In the swivel of a baggage cart's caster, an M12 kingpin clamps a bearing's inner ring up against the base with about 30 kN, and this part fills the space between them. Measured from the top of the inner ring (bore 12 mm, outside 20 mm), the base's flat face is 6.1 mm up. That face is cast aluminium that yields at 160 MPa, with a kingpin hole that opens to 12.7 mm. The fork turns round the part: its bore is 32 mm, and a circlip 1.2 mm thick lies on the outer ring and leaves a circle of 22.9 mm clear inside its ears. A dust ring with a bore of 26.2 mm turns with the fork, from 4.1 to 5.4 mm above the inner ring. Floors are wet at times. We need 12,000 a year.

The ring below is small and hard, and the face above is soft, so the part is a stepped sleeve. Its lower end is 17 mm across and 3.1 mm high: it stands on the inner ring alone and passes inside the circlip's ears.

Carried straight up, that sleeve would press 30 kN on about 100 mm², or 300 MPa, and sink into the aluminium. A flange of 25.4 mm spreads the clamp over 380 mm², which gives 79 MPa. It is 3 mm thick, clears the circlip by 1.9 mm and leaves 3.3 mm all round to the fork's bore. The dust ring is nearer, at 0.4 mm all round, so the flange can't grow.

The bore of 12.2 mm slips over the kingpin. C45 bears the 273 MPa at the sleeve's foot. The part is round with one step, so it is turned from bar and parted off, then zinc plated against the wet.

The model, in FreeCAD:

```python
"""Seat washer."""

import FreeCAD as App
import Part
from FreeCAD import Vector

SWIVEL_W = 15.9
CROWN_Z = 106
SEAT_Z = 131
SWIVEL_FOOT = CROWN_Z + 3
CIRCLIP_Z = SWIVEL_FOOT + SWIVEL_W

SEAT_WASHER_D, SEAT_WASHER_T, SEAT_SLEEVE_D, SEAT_SLEEVE_BORE = 25.4, 3, 17, 12.2
SEAT_SLEEVE_L = SEAT_Z - SEAT_WASHER_T - CIRCLIP_Z
bore = SEAT_SLEEVE_BORE
d = SEAT_SLEEVE_D
length = SEAT_SLEEVE_L
flange_d = SEAT_WASHER_D
flange_t = SEAT_WASHER_T

sleeve = Part.makeCylinder(d / 2, length)
flange = Part.makeCylinder(flange_d / 2, flange_t, Vector(0, 0, length))
hole = Part.makeCylinder(bore / 2, length + flange_t + 2, Vector(0, 0, -1))
ring = sleeve.fuse(flange).cut(hole).removeSplitter()

result = ring
Part.show(result)
```
